A service socket with an M20 thread and a 26 mm collar has to be mounted in an oval recess, 63 x 37 mm with round ends, in the side of a robot arm's cast foot. The recess has a flat floor with a 30 mm hole in its middle and two M3 threads 46 mm apart on its long axis, and technicians push and pull a plug there with up to 100 N. The arm is wiped with disinfectant, and we need 200 of this piece a year.

The socket needs a thin wall to clamp on, and the casting's floor has a hole too wide for it. A flat plate bridges the two. It is 2 mm 5052 aluminium, cut by laser and tumbled to take off the burr. This alloy resists alcohol and neutral disinfectants without paint, but chlorine bleach would pit it. If the arm is to be wiped with bleach, the plate must be powder-coated after tumbling; its holes and the gap round it have room for the coat.

The outline is 62 x 36 mm, so it drops into the recess with 0.5 mm all round. A 20.5 mm hole takes the socket's thread, and the 26 mm collar covers its edge. Two 3.4 mm holes match the M3 threads.

Two millimetres is enough. Pushing presses the plate onto the floor, where it spans only the 30 mm hole and the collar stiffens most of that. Pulling is held by the two screws, and the plate then spans the 46 mm between them. Even with all 100 N in the middle, the bending moment is 100 x 46 / 4 = 1150 N mm. Beside the 20.5 mm hole 15.5 mm of width is left, with a section modulus of 15.5 x 2² / 6 = 10.3 mm³, so the stress is 111 MPa at most. In the H32 temper, which this plate needs, 5052 yields at about 190 MPa.

CAD program (CadQuery, mm):

```python
"""Socket plate."""

import cadquery as cq

CLEAR = {2.5: 2.9, 3: 3.4, 4: 4.5, 5: 5.5, 6: 6.6, 8: 9, 10: 11, 12: 13.5}
BASE = dict(recess=(37, 63), plate_t=2, screws=46, socket_hole=20.5)


def make_socket_plate():
    return (
        cq.Workplane("XY")
        .slot2D(BASE["recess"][1] - 1, BASE["recess"][0] - 1, 90)
        .extrude(BASE["plate_t"])
        .cut(cq.Workplane("XY").circle(BASE["socket_hole"] / 2).extrude(BASE["plate_t"]))
        .cut(
            cq.Workplane("XY")
            .rarray(1, BASE["screws"], 1, 2)
            .circle(CLEAR[3] / 2)
            .extrude(BASE["plate_t"])
        )
    )


result = make_socket_plate()
```
